Cables up to 16 mm across run through a robot joint whose hollow motor shaft, 21 mm inside, spins at up to 5,200 rpm from 9 to 98 mm behind the output face. A tube must shield them and turn with the output flange at up to 51.5 rpm; the flange offers a recess of 32 x 2 mm, a 20 mm bore down to 8 mm with an O-ring at 6.5 mm, and six M2.5 threads on a 25 mm circle for countersunk screws, and nothing may stand proud of its face. At the far end a 20 mm lip seal runs on the tube between 100 and 104 mm. Wet surroundings, IP65; 1,000 a year.

The tube is a cable duct and a seal track in one, in wet surroundings, so it is stainless steel; grade 303 cuts freely. It is turned from bar. The outside is finished while the bar is still solid and held by the tailstock, and only then is it drilled through in a collet. A thin tube would bend away from the tool.

The outside is 19.97 mm and the bore 18 mm. That leaves a wall of just under 1 mm, 2 mm more passage than the cables need, and 0.5 mm to the spinning shaft.

The front flange, 31.8 mm across and 2 mm thick, fills its recess flush. Six countersinks of 5.5 mm, toleranced +0.1 and -0, take the screw heads. The cone of an M2.5 countersunk head measures up to 5.5 mm at the top, so in countersinks of 5 mm the heads could stand 0.25 mm proud of the output face, where nothing may. Even at 5.6 mm the countersinks leave 0.2 mm of flat beside the bore's chamfer. The bore's front edge has a 0.5 mm chamfer and the rear edge 0.3 mm, so that cables don't drag over a sharp corner. The length of 104 mm ends flush with the rear seal.

The model, in build123d:

```python
"""Cable tube. Turns with the output and keeps the user's cables off the motor shaft."""

import math
from build123d import *

EDGE, LEAD = 0.3, 0.5  # edge break, lead-in chamfer
PILOT_PLAY = 0.03
CLEAR = {2.5: 2.9, 3: 3.4, 4: 4.5}  # ISO 273 medium
X_END = 104
TUBE_BORE, TUBE_FLANGE_D, TUBE_SEAM = 18, 32, 0.2
TUBE_D, TUBE_FLANGE_T = 20, 2
TUBE_PCD, TUBE_SCREWS, TUBE_SCREW_ANGLE, TUBE_SINK_D = 25, 6, 18, 5.5  # sinks +0.1/-0: an M2.5 head's cone is up to 5.5 at the top


def polar(d, angle):
    return d / 2 * math.cos(math.radians(angle)), d / 2 * math.sin(math.radians(angle))


def spaced(count, start=0):
    return [start + 360 * k / count for k in range(count)]


def bolt_circle(d, count, start=0):
    return [polar(d, angle) for angle in spaced(count, start)]


TUBE_SCREW_AT = bolt_circle(TUBE_PCD, TUBE_SCREWS, TUBE_SCREW_ANGLE)


def turned(outside, inside):
    """The section with all four values at each corner, measured from its own front face."""
    front = outside[0][1]
    return tuple([(d, x - front, *(*edge, 0, 0)[:2]) for d, x, *edge in side] for side in (outside, inside))


TUBE = turned(
    [(TUBE_FLANGE_D - TUBE_SEAM, 0, EDGE), (TUBE_FLANGE_D - TUBE_SEAM, TUBE_FLANGE_T, EDGE),
     (TUBE_D - PILOT_PLAY, TUBE_FLANGE_T), (TUBE_D - PILOT_PLAY, X_END, EDGE)],
    [(TUBE_BORE, 0, LEAD), (TUBE_BORE, X_END, EDGE)])


def half_section(outside, inside):
    """The sketch that a turned piece is revolved from."""
    corners = outside + inside[::-1]
    with BuildSketch(Plane.XZ) as sketch:
        Polygon(*[(d / 2, z) for d, z, _, _ in corners], align=None)
        for d, z, bevel, radius in corners:
            if bevel or radius:
                corner = sketch.vertices().sort_by_distance((d / 2, z, 0))[0]
                chamfer(corner, bevel) if bevel else fillet(corner, radius)
    return sketch.sketch


def holes(places, d, start, end):
    """Axial holes from one z to another."""
    with Locations(*[(x, y, (start + end) / 2) for x, y in places]):
        Cylinder(d / 2, abs(end - start), mode=Mode.SUBTRACT)


ON_FACE = (Align.CENTER, Align.CENTER, Align.MIN)

with BuildPart() as tube:
    revolve(half_section(*TUBE), Axis.Z)
    holes(TUBE_SCREW_AT, CLEAR[2.5], 0, TUBE_FLANGE_T)
    with Locations(*TUBE_SCREW_AT):
        Cone(TUBE_SINK_D / 2, 1, TUBE_SINK_D / 2 - 1, align=ON_FACE, mode=Mode.SUBTRACT)

result = tube.part
```
